An upright freezer needs the left wall of its outer shell. Sizes in mm: u inward from the wall's outer face, y back from the cabinet's front, z above ground.

- Three steel trays join the wall's inside, with edges 16 to 25 high: from z 25, from z 285, and up to z 1,704. Between the upper two, polyurethane foam is poured in behind the wall and bonds to it.
- The door's magnetic gasket seals on the wall's front, from u 23 to 33. A warm 5 mm tube lies behind that face at u 25.
- A plastic frame reaches behind the front face from u 40 to 31.
- The back panel lies at y 711; its eight 4.2 mm tapping screws stand at u 10, from z 340, 181 apart. A stay's screw is at u 14, z 265. A blanking screw, also 4.2 mm, closes a hole in the wall's front at u 23, z 305.
- The door latch, pulled with 80 N, has M5 screws at y 32, z 1,087 and 1,117, held in a tapped plate inside the wall.
- The wall carries half of 305 kg: the freezer's 122 kg, and 300 N on each of its six shelves.
- The whole freezer may weigh 122 kg.
- Wiped with detergent or ethanol; 3,000 a year.

Front and back need the same flanges at nearly every height, so one section will do: a web with two flanges. That suits roll forming from coil, with the holes punched first and kept clear of the bends. The panel is 1,679 mm long.

The gasket's magnet needs steel, so the material is DC01, powder coated against cleaning agents. The front flange is 40 mm wide. It covers the gasket's band from 23 to 33 mm, and the rest gives the plastic frame an edge to hook behind. The rear flange is 20 mm wide, which puts the back panel's screws in its middle.

The sheet is 1 mm thick. Half the weight gives 1,496 N / 770 mm² = 1.9 MPa. That is far below yield, but a bare web 709 mm wide would buckle at 1.5 MPa. Above z 285 the foam holds it flat. Below, the free field between two trays is only 235 mm high and buckles at 4.2 MPa, 2.2 times the load. So strength doesn't ask for more, and 1.5 mm would add 5 kg. The latch's pull is local; its two 5.5 mm holes let the screws through to a thicker tapped plate inside.

The model, in build123d:

```python
"""Left side. x = 0 is the cabinet's middle and the wall's outer face is x = -308, so u = x + 308; y and z are as in the brief.
Hole places that lie off this wall belong to other panels and cut nothing here. The rear hole at z 100 takes no screw; the stay covers it."""

from build123d import *

UP = (0, 0, 1)
FRONT = (0, -1, 0)
BACK = (0, 1, 0)
LEFT = (-1, 0, 0)
SHEET = 1
HINGE_T = 5
PILOT = 3.2
CLEAR_M5 = 5.5
HALF = 308
DEPTH = 712
REAR = DEPTH - SHEET
SKIRT_Z = 25
ROOF_Z = 1704
OPEN_X = 268
REAR_X = 288
NUT_PITCH = 30
PIVOT = (32, 1087)


def seats(way, points):
    """Places whose z axis points that way: where screw heads and bought parts sit."""
    return [Plane(p, z_dir=way).location for p in points]


def facing(way, x, y, z):
    """A place on an upright face, with its own z out of that face and its own y up."""
    return Plane((x, y, z), x_dir=Vector(UP).cross(Vector(way)), z_dir=way).location


def pair(middle, pitch=NUT_PITCH):
    return middle - pitch / 2, middle + pitch / 2


BACK_SCREWS = seats(BACK, [(x, DEPTH, 340 + 181 * k) for x in (-298, 298) for k in range(8)]
                    + [(x, DEPTH, 1695) for x in (-258, -215, -72, 72, 215, 258)] + [(x, DEPTH, 295) for x in (-275, -252, -175, 0, 175, 252, 275)])
STAY_SCREWS = seats(BACK, [(x, DEPTH, 265) for x in (-294, 294)])
LOW_HINGE_SCREWS = [facing(FRONT, 280, -HINGE_T, z) for z in pair(247)]
LATCH_HOLES = seats(LEFT, [(-HALF, PIVOT[0], PIVOT[1] + v) for v in (0, NUT_PITCH)])
BLANK_SCREW = seats(FRONT, [(-285, 0, 305)])


def run(section, axis, start, end, mode=Mode.ADD):
    """Extrudes a section, drawn in the two other coordinates, along x, y or z."""
    way = Vector(*(float(axis == k) for k in "xyz"))
    plane = {"x": Plane.YZ, "y": Plane.XZ, "z": Plane.XY}[axis]
    extrude(Pos(way * start) * (plane * section), amount=end - start, dir=way, mode=mode)


def shape(*corners):
    """A polygon; a corner's third number is its radius."""
    face = Face(Wire.make_polygon([c[:2] for c in corners]))
    for x, y, r in (c for c in corners if len(c) == 3):
        face = face.fillet_2d(r, [face.vertices().sort_by_distance((x, y, 0))[0]])
    return face


def fold(t, *line):
    """The section of a bent sheet, whose metal lies left of the line (right, if t < 0). A corner's third number is its inside radius, else t."""
    near = [Vector(*c[:2]) for c in line]
    n = [(b - a).normalized().rotate(Axis.Z, 90) for a, b in zip(near, near[1:])]
    far = [p + (a + b) * (t / (1 + a.dot(b))) for p, a, b in zip(near, n[:1] + n, n + n[-1:])]
    near, far = [(p.X, p.Y) for p in near], [(p.X, p.Y) for p in far]
    for k in range(1, len(line) - 1):
        r, outside = (*line[k], abs(t))[2], n[k - 1].cross(n[k]).Z * t > 0
        near[k] += (r + abs(t) * outside,)
        far[k] += (r + abs(t) * (not outside),)
    return shape(*near, *far[::-1])


def holes(d, *groups, depth=6):
    with Locations(*[p for group in groups for p in group]):
        Hole(d / 2, depth)


hand = -1

with BuildPart() as panel:
    run(fold(hand * SHEET, *[(hand * x, y) for x, y in ((OPEN_X, 0), (HALF, 0), (HALF, REAR), (REAR_X, REAR))]), "z", SKIRT_Z, ROOF_Z)
    holes(PILOT, BACK_SCREWS, STAY_SCREWS, BLANK_SCREW, [facing(BACK, hand * 295, DEPTH, 100)])
    holes(CLEAR_M5, LOW_HINGE_SCREWS, LATCH_HOLES, depth=8)

result = panel.part
```
